- Base of a small two-wheeled maze robot: joins two motors, two ball casters and two battery packs. 400 a year, indoor use.
- Datum: the base's underside, below the middle of the axle.
- Motors: back to back, end faces 64.4 apart, 42 square with 1 mm edge chamfers. Axle 22.45 up. Each face has a 22 pilot, 2 high, and M3 threads on a 31 square.
- Axle height over the casters must hold closely; the balls have only 0.7 to spare.
- Casters: on the underside, 45 ahead and behind. Cup 13.8, two M2 screws 19 apart across the robot.
- Packs: 62.2 wide, 10.7 deep, standing 27.85 ahead and behind.
- A 3 mm screwdriver must reach screws above, on a grid 50 across by 72 along.
- The nose must lead a sensor board that ends 51 ahead.
- Loads: 61 N up at a caster; 180 N rearward on the nose.
- Wheels start 36.5 from the centreline.

The base has to hold the motors by their faces and carry the casters well beyond them, so I make it a flat plate with two upturned flanges: 1.2 sheet in 5052-H32, laser cut and folded twice. The 1.2 inside radius just clears the motors' chamfered edges.

The plate is 114 long, which puts the nose 6 ahead of the sensor board. Its ends narrow to 25. The flanges rise 15.3, enough to reach round the bottom of each pilot. There I mill 22.05 seats after folding, from the casters' face, so neither the fold nor the 3.6 screw holes decide the axle's height.

The casters' cups pass through 14 holes, and their screws go into tapped M2 holes, so no nuts are needed. Four 4 mm holes, deburred below, let the screwdriver through.

At the flange ends, 14 from a caster, 61 N gives 854 N mm, or 56 MPa across the plate. Local stress there is higher, so that spot needs a load test.

The part in build123d (millimetres):

```python
"""Lower frame."""

import math
from build123d import *

TYRE_D = 51.3
AXLE_Z = TYRE_D / 2
MOTOR_PITCH = 31
PILOT_D = 22
SHEET_T, BEND_R, BEND_K = 1.2, 1.2, 0.38
FRAME_INSIDE = 64.4
GROUND_CLEARANCE = 3.2
PLATE_L, PLATE_W, PLATE_END, PLATE_SIDE, PLATE_CORNER = 114, 64, 25, 74, 2
FLANGE_ROOT = 62  # the lower flanges taper from here at 45 degrees
UPPER_BLANK_W = 85  # unfolded, of a second frame above the motors; it doesn't shape this part
LOWER_BLANK_W = 93  # its flanges reach up round the motors' pilots
PILOT_SEAT_D = PILOT_D + 0.05  # the pilots lie in these seats, which are milled after folding and fix the axle's height
CASTER_PITCH, CASTER_SEAT_D, CASTER_SCREW_PITCH = 90, 14, 19
POST_PITCH_X, POST_PITCH_Y = 50, 72
DRIVER_HOLE_D, DRIVER_HOLE_SINK = 4, 4.8
M3_WIDE = 3.6
M2 = 2
BEND_X = FRAME_INSIDE / 2 - BEND_R
BEND_ALLOWANCE = math.pi / 2 * (BEND_R + BEND_K * SHEET_T)
LOWER_FLANGE_H, UPPER_FLANGE_H = (w / 2 - BEND_X - BEND_ALLOWANCE + BEND_R + SHEET_T for w in (LOWER_BLANK_W, UPPER_BLANK_W))
LOWER_FLANGE_TOP, UPPER_FLANGE_TOP = (FLANGE_ROOT - (w - PLATE_W) for w in (LOWER_BLANK_W, UPPER_BLANK_W))
PILOT_SEAT_Z = AXLE_Z - GROUND_CLEARANCE
LOWER_HOLE_Z = PILOT_SEAT_Z - MOTOR_PITCH / 2
POSTS = [(x * POST_PITCH_X / 2, y * POST_PITCH_Y / 2) for y in (-1, 1) for x in (1, -1)]  # the front pair first
FLIP = Rot(0, 180, 0)


def bend_section(start, end):
    """The part of both bends between two angles from the web, seen along the robot."""
    with BuildSketch() as section:
        with Locations((BEND_X, BEND_R + SHEET_T)):
            Circle(BEND_R + SHEET_T)
            Circle(BEND_R, mode=Mode.SUBTRACT)
            rays = [Vector(0, -4 * SHEET_T).rotate(Axis.Z, angle) for angle in (start, end)]
            Polygon((0, 0), *rays, align=None, mode=Mode.INTERSECT)
        mirror(about=Plane.YZ)
    return section.sketch


def flanges(start, root, top, height, hole_z, hole_d):
    """Both flanges from an angle within their bends on, root long at the end of the bend and top long at the edge."""
    spring = BEND_R + SHEET_T
    with BuildPart() as pair:
        with BuildSketch(Plane.XZ):
            add(bend_section(start, 90))
            with Locations((0, (spring + height) / 2)):
                with GridLocations(FRAME_INSIDE + SHEET_T, 0, 2, 1):
                    Rectangle(SHEET_T, height - spring)
        extrude(amount=PLATE_L / 2, both=True)
        foot = root / 2 + spring * (root - top) / 2 / (height - spring)
        with BuildSketch(Plane.YZ) as side:
            Polygon((-foot, 0), (foot, 0), (top / 2, height), (-top / 2, height), align=None)
            fillet(side.vertices().group_by(Axis.Y)[-1], PLATE_CORNER)
            with Locations((0, hole_z)):
                with GridLocations(MOTOR_PITCH, 0, 2, 1):
                    Circle(hole_d / 2, mode=Mode.SUBTRACT)
        extrude(amount=FRAME_INSIDE, both=True, mode=Mode.INTERSECT)
    return pair.part


def plate_outline():
    """The eight-sided base plate."""
    with BuildSketch() as plate:
        half = [(PLATE_END / 2, -PLATE_L / 2), (PLATE_W / 2, -PLATE_SIDE / 2), (PLATE_W / 2, PLATE_SIDE / 2), (PLATE_END / 2, PLATE_L / 2)]
        Polygon(*half, *[(-x, -y) for x, y in half], align=None)
        ends = plate.vertices().group_by(Axis.Y)
        fillet(ends[0] + ends[-1], PLATE_CORNER)
    return plate.sketch


lip = 90 * (PLATE_W / 2 - BEND_X) / BEND_ALLOWANCE  # the plate's long sides reach this far into the bend
sides = flanges(lip, FLANGE_ROOT - 2 * (BEND_X + BEND_ALLOWANCE - PLATE_W / 2), LOWER_FLANGE_TOP, LOWER_FLANGE_H, LOWER_HOLE_Z, M3_WIDE)
with BuildPart() as frame:
    with BuildSketch(Plane.XZ):
        Rectangle(2 * BEND_X, SHEET_T, align=(Align.CENTER, Align.MIN))
        add(bend_section(0, lip))
    extrude(amount=PLATE_L / 2, both=True)
    with BuildSketch():
        add(plate_outline())
        Rectangle(FRAME_INSIDE + 2 * SHEET_T, PLATE_SIDE)
    extrude(amount=LOWER_FLANGE_H, mode=Mode.INTERSECT)
    add(sides)
    with Locations(Location((0, 0, PILOT_SEAT_Z), (0, 90, 0))):
        Hole(PILOT_SEAT_D / 2)  # NEMA 17 pilot
    with GridLocations(0, CASTER_PITCH, 1, 2):
        Hole(CASTER_SEAT_D / 2)
    with GridLocations(CASTER_SCREW_PITCH, CASTER_PITCH, 2, 2):
        Hole(M2 / 2)  # tapped M2
    with Locations(*[Pos(x, y) * FLIP for x, y in POSTS]):  # a screwdriver reaches the screws above through these
        CounterSinkHole(DRIVER_HOLE_D / 2, DRIVER_HOLE_SINK / 2, counter_sink_angle=90)

result = frame.part
```
